A lead screw moves the table of a desktop router. This block hangs under the table and passes the screw's push to it.

- Screw axis: 22 mm below the table's underside, running fore and aft.
- Table: a crosswise slot with an 8.2 mm mouth and 2 mm lips, taking M5 T-nuts. The block must stay square to it.
- Fixed brass nut: body 10.2 mm wide and 10 long, flange 22 mm, two 2.9 mm tapping screws 16 mm apart.
- Second nut: same body, 8 long, with ears 20 mm across and 10.4 wide. It must slide along the screw without turning.
- Spring between them: 13 mm outside, 12 long when fitted, 27 N.
- Push: up to 118 N either way.
- Room: 45 mm from table to desk, 65 mm to each side of the screw, 27 mm ahead of the slot's centre and 50 behind.
- 10,000 a year; dusty.

One piece has to hold two nuts in line, guide one of them and bolt to the table. Glass-filled nylon, injection moulded, forms all of that in one shot, and 10,000 a year repays the small tool.

The block is 46 mm wide and 30 mm long. The fixed nut screws to its rear face, with its body in a 10 mm thick web. From the front, a 14 mm bore, 20 mm deep, takes the spring, which pushes against that web. A slot 20.6 x 10.8 mm, 10 mm deep, guides the ears, so the second nut slides but can't turn.

On the foot, an 8 mm tongue drops into the table's slot and squares the block to within 1°: it has 0.2 mm of play over 12 mm of straight flank. The screw, run through both nuts, lines the block up the rest of the way, so the bolts are tightened last. Two M5 holes, 35 mm apart, lie in line with it. The push acts 22 mm below the table and tips the block: 118 x 22 / 15 = 173 N, shared by the two screws.

Cores keep most walls between 2 and 4 mm, and the moulded pockets have 0.5° of draft. Along the spring, the rounded side away from the table stays up to 6 mm thick; it may sink there, where nothing bears on it.

CAD program (FreeCAD, mm):

```python
"""Nut block, drawn upside down: the table's underside is z = 0 and the screw runs along Y at z = 22.
The fixed nut is screwed to the +Y face, the rear; the spring and the floating nut go in from -Y."""

import math
import FreeCAD as App
import Part
from FreeCAD import Vector

M5_CLEAR = 5.5
NUT_BODY = 10.2
NUT_LENGTH = 10
NUT_FLANGE = 22
NUT_HOLES = 16
NUT_PILOT, NUT_PILOT_DEPTH, NUT_BOSS = 2.5, 8, 6.4
EAR_SPAN = 20
EAR_PLAY = 0.3
SPRING_ROOM = 14
DRAFT = 0.5
DEEP_DRAFT = 1
WALL = 3
BLOCK_AXIS = 22
BLOCK_FLANGE = 4
TONGUE = (20, 8, 1.5)  # length, width and height; squares the block in the table's slot
NUT_BLOCK_LENGTH, NUT_BLOCK_RADIUS, NUT_BLOCK_CROWN, NUT_BLOCK_WIDTH, NUT_BLOCK_BOLT_X, EAR_SLOT_DEPTH = 30, 10.5, 24.5, 46, 17.5, 10
CROWN_CORES = (5.7, 6.6)
CORNER_CORE = 3
SLOPE = math.tan(math.radians(DRAFT))


def rounded(arcs, inset, z):
    """A wire at height z from tangent arcs (x, y, radius, start, end), joined by lines and moved inwards by inset.
    The angles are those of the outward normal; a hollow arc has a negative radius."""
    spots = []
    for x, y, radius, start, end in arcs:
        r = radius - inset
        spots.append([Vector(x + r * math.cos(a), y + r * math.sin(a), z) for a in (start, (start + end) / 2, end)])
    edges = []
    for i, (first, middle, last) in enumerate(spots):
        previous = spots[i - 1][2]
        if previous.distanceToPoint(first) > 1e-6:
            edges.append(Part.LineSegment(previous, first).toShape())
        edges.append(Part.Arc(first, middle, last).toShape())
    return Part.Wire(edges)


def tapered(arcs, depth, slope):
    """A drafted prism along +Z on a rounded outline."""
    return Part.makeLoft([rounded(arcs, 0, 0), rounded(arcs, depth * slope, depth)], True, True)


def both_sides(right, middle=()):
    """The arcs of the right half, those on the centre line, and the left half."""
    return right + list(middle) + [(-x, y, r, math.pi - end, math.pi - start) for x, y, r, start, end in right[::-1]]


def pillow(width, radius, crown):
    """End view of the block, foot down: a flange and a round-topped body with draft."""
    lean = 2 * SLOPE
    y = -NUT_BLOCK_LENGTH / 2
    right = [(width / 2, 0), (width / 2 - BLOCK_FLANGE * lean, BLOCK_FLANGE), (radius + (crown - BLOCK_FLANGE) * lean, BLOCK_FLANGE), (radius, crown)]
    sides = Part.makePolygon([Vector(-x, y, z) for x, z in right[::-1]] + [Vector(x, y, z) for x, z in right])
    top = Part.Arc(Vector(radius, y, crown), Vector(0, y, crown + radius * (1 - lean)), Vector(-radius, y, crown)).toShape()
    return Part.Face(Part.Wire(sides.Edges + [top]))


def flats(span, width, z):
    """A round flange cut to two flats, long along Y."""
    x, r = width / 2, span / 2
    y = math.sqrt(r ** 2 - x ** 2)
    return Part.Wire([
        Part.LineSegment(Vector(x, -y, z), Vector(x, y, z)).toShape(),
        Part.Arc(Vector(x, y, z), Vector(0, r, z), Vector(-x, y, z)).toShape(),
        Part.LineSegment(Vector(-x, y, z), Vector(-x, -y, z)).toShape(),
        Part.Arc(Vector(-x, -y, z), Vector(0, -r, z), Vector(x, -y, z)).toShape(),
    ])


def tongue(y):
    """The tongue under a block's foot, between its bolts."""
    length, width, height = TONGUE
    r = width / 2
    outline = both_sides([(length / 2 - r, 0, r, -math.pi / 2, math.pi / 2)])
    solid = tapered(outline, height, math.tan(math.radians(4 * DEEP_DRAFT)))
    return solid.transformed(App.Placement(Vector(0, y, 0), App.Rotation(Vector(1, 0, 0), 180)).toMatrix())


# Both frames look into the block
front = App.Placement(Vector(0, -NUT_BLOCK_LENGTH / 2, 0), App.Rotation(Vector(1, 0, 0), -90))
rear = App.Placement(Vector(0, NUT_BLOCK_LENGTH / 2, 0), App.Rotation(Vector(1, 0, 0), 90))
mouth = App.Placement(Vector(0, -NUT_BLOCK_LENGTH / 2, BLOCK_AXIS), App.Rotation(Vector(1, 0, 0), -90))
window = 2 * (NUT_BLOCK_RADIUS - WALL)
quarter = math.pi / 2

block = pillow(NUT_BLOCK_WIDTH, NUT_BLOCK_RADIUS, NUT_BLOCK_CROWN).extrude(Vector(0, NUT_BLOCK_LENGTH, 0))
for radius, low, high in ((0.5, 15, 30), (1, 0, 15)):
    edges = [e for e in block.Edges
             if abs(e.CenterOfMass.y) < 1e-4 and abs(e.CenterOfMass.z - BLOCK_FLANGE) < 1e-4 and low < abs(e.CenterOfMass.x) < high]
    block = block.makeFillet(radius, edges)

cuts = []

# Pocket under the floating nut
height = BLOCK_AXIS - NUT_FLANGE / 2 - WALL - 1.5
pocket = both_sides([
    (window / 2 - 1, -WALL - height + 1, 1, -quarter, 0),
    (window / 2 - 1, -WALL - 1, 1, 0, quarter),
])
cuts.append(tapered(pocket, EAR_SLOT_DEPTH, SLOPE).transformed(front.toMatrix()))

# Coring from the rear, around the spring's tube and the lower screw's boss
corner = 0.6
tube, boss = SPRING_ROOM / 2 + 1.8, NUT_BOSS / 2
boss_z = BLOCK_AXIS - NUT_HOLES / 2
side_x = window / 2 - corner
side_z = BLOCK_AXIS - math.sqrt((tube + corner) ** 2 - side_x ** 2)
drop = ((tube + corner) ** 2 - (boss + corner) ** 2 + (NUT_HOLES / 2) ** 2) / NUT_HOLES
notch_x = math.sqrt((tube + corner) ** 2 - drop ** 2)
notch_z = BLOCK_AXIS - drop
side_angle = math.atan2(BLOCK_AXIS - side_z, -side_x)
notch_angle = math.atan2(drop, -notch_x)
boss_angle = math.atan2(boss_z - notch_z, -notch_x)
coring = both_sides([
    (side_x, WALL + corner, corner, -quarter, 0),
    (side_x, side_z, corner, 0, side_angle),
    (0, BLOCK_AXIS, -tube, side_angle, notch_angle),
    (notch_x, notch_z, corner, notch_angle, boss_angle),
], [(0, boss_z, -boss, boss_angle, math.pi - boss_angle)])
cuts.append(tapered(coring, NUT_BLOCK_LENGTH - EAR_SLOT_DEPTH - 2, SLOPE).transformed(rear.toMatrix()))

# Cores in the crown's corners
for s in (-1, 1):
    core = Part.makeCone(CORNER_CORE / 2, CORNER_CORE / 2 - NUT_PILOT_DEPTH * SLOPE, NUT_PILOT_DEPTH,
                         Vector(s * CROWN_CORES[0], BLOCK_AXIS + CROWN_CORES[1], 0))
    cuts.append(core.transformed(rear.toMatrix()))

# Room for the spring, and the slot for the floating nut's ears
depth = NUT_BLOCK_LENGTH - NUT_LENGTH
cuts.append(Part.makeCone(SPRING_ROOM / 2, SPRING_ROOM / 2 - depth * SLOPE, depth).transformed(mouth.toMatrix()))
span, width = EAR_SPAN + 2 * EAR_PLAY, NUT_BODY + 2 * EAR_PLAY
shrink = 2 * EAR_SLOT_DEPTH * SLOPE
ears = Part.makeLoft([flats(span, width, 0), flats(span - shrink, width - shrink, EAR_SLOT_DEPTH)], True, True)
cuts.append(ears.transformed(mouth.toMatrix()))

# Fixed nut and its screws
cuts.append(Part.makeCylinder(NUT_BODY / 2 + 0.1, NUT_LENGTH, Vector(0, BLOCK_AXIS, 0)).transformed(rear.toMatrix()))
for s in (-1, 1):
    pilot = Part.makeCylinder(NUT_PILOT / 2, NUT_PILOT_DEPTH, Vector(0, BLOCK_AXIS + s * NUT_HOLES / 2, 0))
    cuts.append(pilot.transformed(rear.toMatrix()))

# Bolts to the table
for s in (-1, 1):
    cuts.append(Part.makeCylinder(M5_CLEAR / 2, BLOCK_FLANGE + 2, Vector(s * NUT_BLOCK_BOLT_X, 0, -1)))

block = block.fuse(tongue(0)).removeSplitter()
for tool in cuts:
    block = block.cut(tool)

result = block.removeSplitter()
Part.show(result)
```
